Inside a robot cell, the control gear stands under a conveyor, on two level aluminium rails with M6 slot nuts. Design what it stands on. Datum: u runs along the front rail from the left leg's inner face, v backward from that rail's centre line.

- The rails are 40 wide, centred on v = 0 and v = 400, with level tops. Legs stand at u = 0 and u = 1520 on the front rail.
- Cabinet, 30 kg: four M5 screws at u = 65 and 645, v = 40 and 120.
- Controller, 21 kg: four M6 at u = 950 and 1340, v = 38 and 362.
- Transformer, 28 kg: four M6 at u = 1410 and 1490, v = 38 and 362.
- Ground they cover: cabinet u = 5 to 705, v = 10 to 280; controller u = 930 to 1360 and transformer u = 1390 to 1510, both v = 28 to 372.
- All units are screwed down from above, with no spanner underneath.
- An M5 button screw in the cabinet's floor, at u = 344, v = 37.5, must be reachable from below.
- Dry, dusty room. 12 a year.

Three units on two rails need only a flat sheet: 1513 x 430 x 3 mm, laser-cut from galvanised steel so that it needs no coating. It ends 2 mm and 5 mm short of the legs and lies on both rails.

The cabinet bends it most. Its 294 N, taken midway in the 360 mm between the rails and on the 580 mm between its screws, gives 294 x 360/4 / (580 x 3²/6) = 30 MPa, so there are no folds or ribs.

Clinch nuts pressed in from below, four M5 and eight M6, let one person bolt the units down from above. Their holes are 6.4 and 8.7 mm. Five 6.6 mm holes take the screws into the rails, all placed clear of the units. A 16 mm hole lets the head of the cabinet's floor screw and its key through. Corners are rounded to 5 mm for the hands that lift it in.

CAD program (CadQuery, mm):

```python
"""Shelf. x = u - 770 and y = v + 550; z = 0 is its underside, on the rails."""

import cadquery as cq

LEG_Y = (550, 1490)
SHELF_X, SHELF_Y, SHELF_T = (-768, 745), (535, 965), 3
INNER_RAIL_Y = 950
SHELF_SCREWS = [(x, y) for x in (-20, 690) for y in (LEG_Y[0], INNER_RAIL_Y)] + [(-700, INNER_RAIL_Y)]
SHEET = 1.5
CABINET_X = -415
CABINET_Y = 560
CABINET_DOOR = (315, 390, 12)
CABINET_DOOR_X = (-170, 148)
CABINET_FEET = [(x, y) for x in (-290, 290) for y in (30, 110)]
FOAM = (12, 3)
FOAM_BITE = 1
REBATE_Y = CABINET_DOOR[2] - FOAM_BITE + FOAM[1]
LOCK_BAR_X = sum(CABINET_DOOR_X) / 2
LOCK_BAR_Y = REBATE_Y + SHEET
LOCK_BAR_SCREW = LOCK_BAR_Y + 12
CONTROLLER, CONTROLLER_X, TRANSFORMER, TRANSFORMER_X, UNITS_Y = (430, 300, 290), 375, (120, 300, 400), 680, 750
CLEAR = {3: 3.4, 4: 4.5, 5: 5.5, 6: 6.6, 8: 9, 10: 11, 12: 13.5}
CLINCH_HOLE = {5: 6.4, 6: 8.7}


def square(x, y=None):
    return [(i * x / 2, k * (y or x) / 2) for i in (-1, 1) for k in (-1, 1)]


SHELF_NUTS = {5: [(CABINET_X + x, CABINET_Y + y) for x, y in CABINET_FEET],
              6: [(middle + x, UNITS_Y + y) for (w, d, _), middle in ((CONTROLLER, CONTROLLER_X), (TRANSFORMER, TRANSFORMER_X)) for x, y in square(w - 40, d + 24)]}

shelf = (
    cq.Workplane("XY")
    .moveTo(sum(SHELF_X) / 2, sum(SHELF_Y) / 2)
    .rect(SHELF_X[1] - SHELF_X[0], SHELF_Y[1] - SHELF_Y[0])
    .extrude(SHELF_T)
    .edges("|Z")
    .fillet(5)
    .faces(">Z")
    .workplane(origin=(0, 0, SHELF_T))
    .pushPoints(SHELF_SCREWS)
    .hole(CLEAR[6])
    .pushPoints([(CABINET_X + LOCK_BAR_X, CABINET_Y + LOCK_BAR_SCREW)])
    .hole(16)  # for the M5 screw in the cabinet's floor, which holds a lock bar inside
)
for size, points in SHELF_NUTS.items():
    shelf = shelf.pushPoints(points).hole(CLINCH_HOLE[size])

result = shelf
```
